The nose of a car-shaped toy drone needs a bright bumper trim on its right side. It carries no load beyond handling and light bumps.

Positions in millimetres: x to the right of the middle, y rearward, z up.

- At z 42 the skin passes (8, -75.1), (16, -72.2), (22.5, -67.6) and (26.6, -62.3), and leans back 17 to 8°.
- Two 1.7 holes run straight back through the 1.3 wall, at x 11.5 and x 20, both at z 42.8. They locate the trim.
- Free room: from the grille's surround at x 6.7 to the nose's corner at x 26.6, and from the splitter at z 40 to the headlight socket at z 45.7.
- Nothing may stick out inside the shell.
- The surface should look like mesh from arm's length.
- Yearly need: 100,000.

The trim has to follow a curved, leaning nose and sit in the same place every time. I make it a strip 1.1 mm thick, about 17 mm wide and 3.4 mm high, whose back runs parallel to the skin with 0.05 mm left for glue.

Two 1.5 mm pegs enter the 1.7 mm holes. Both point straight back although the skin slopes, so they slide in together and leave the mould in one pull. They end 0.1 mm short of the wall's inner face.

A real mesh this small would be fragile and hard to fill. Two rows of nine dimples, 0.7 mm across and 0.2 mm deep, give the look and leave the strip whole. Injection-moulded ABS takes that detail straight from the tool and glues well to the shell.

The model, in CadQuery:

```python
"""Right trim. Here +x points to the car's left, so the finished part lies at -x: the brief's x with its sign changed."""

import math
import cadquery as cq

SHELL_WALL = 1.3
PEG = 1.5
PLAN_Z = 42
PLAN = [(0, -76, 17), (8, -75.1, 17), (16, -72.2, 16), (22.5, -67.6, 13), (26.6, -62.3, 8), (28.1, -55.5, 3)]
TRIM, TRIM_PEGS = [(7.6, 41.2, 0.5), (24.9, 41.2, 0.8), (24.4, 44.6, 1.2), (8.6, 44.4, 0.8)], [(11.5, 42.8), (20, 42.8)]
FORWARD = cq.Workplane("XZ", origin=(0, -58, 0))  # sketch in x and z, grow toward the nose
REACH = 82 - 58


def plan_wire(z, depth):
    """The nose outline at height z, moved in by the depth and the draft, and closed straight across the back."""
    ring = [(-x, y, draft) for x, y, draft in PLAN[:0:-1]] + PLAN
    flat = [cq.Vector(x, y) for x, y, _ in ring]
    points = []
    for before, here, after, (_, _, draft) in zip(flat, flat[1:], flat[2:], ring[1:]):
        a, b = (here - before).normalized(), (after - here).normalized()
        mitre = cq.Vector(-a.y - b.y, a.x + b.x) * (1 / (1 + a.dot(b)))
        angle = math.radians(draft)
        point = here + mitre * (depth / math.cos(angle) + (z - PLAN_Z) * math.tan(angle))
        points.append((point.x, point.y))
    return (
        cq.Workplane("XY", origin=(0, 0, z))
        .spline(points, parameters=list(range(len(points))))
        .lineTo(*ring[-1][:2])
        .lineTo(*ring[0][:2])
        .close()
        .val()
    )


def plan_body(depth=0.0):
    return cq.Workplane(obj=cq.Solid.makeLoft([plan_wire(z, depth) for z in (12, 65)], True))


def layer(shape, outer, inner):
    """What lies of the shape between two depths under the skin."""
    return shape.intersect(plan_body(outer)).cut(plan_body(inner))


prism = FORWARD.polyline([(x, z) for x, z, _ in TRIM]).close().extrude(REACH)
for x, z, radius in TRIM:
    prism = prism.edges(cq.selectors.NearestToPointSelector((x, -70, z))).fillet(radius)

pegs = FORWARD.pushPoints(TRIM_PEGS).circle(PEG / 2).extrude(REACH)

dimples = (
    FORWARD
    .pushPoints([(9.4 + 1.6 * k + 0.8 * row, 42.2 + 1.3 * row) for row in (0, 1) for k in range(9)])
    .circle(0.7 / 2)
    .extrude(REACH)
    .cut(plan_body(-0.95))
)

trim = (
    layer(prism, -1.15, -0.05)
    .union(layer(pegs, -0.5, SHELL_WALL - 0.1))
    .cut(dimples)
    .mirror("YZ")
)

result = trim
```
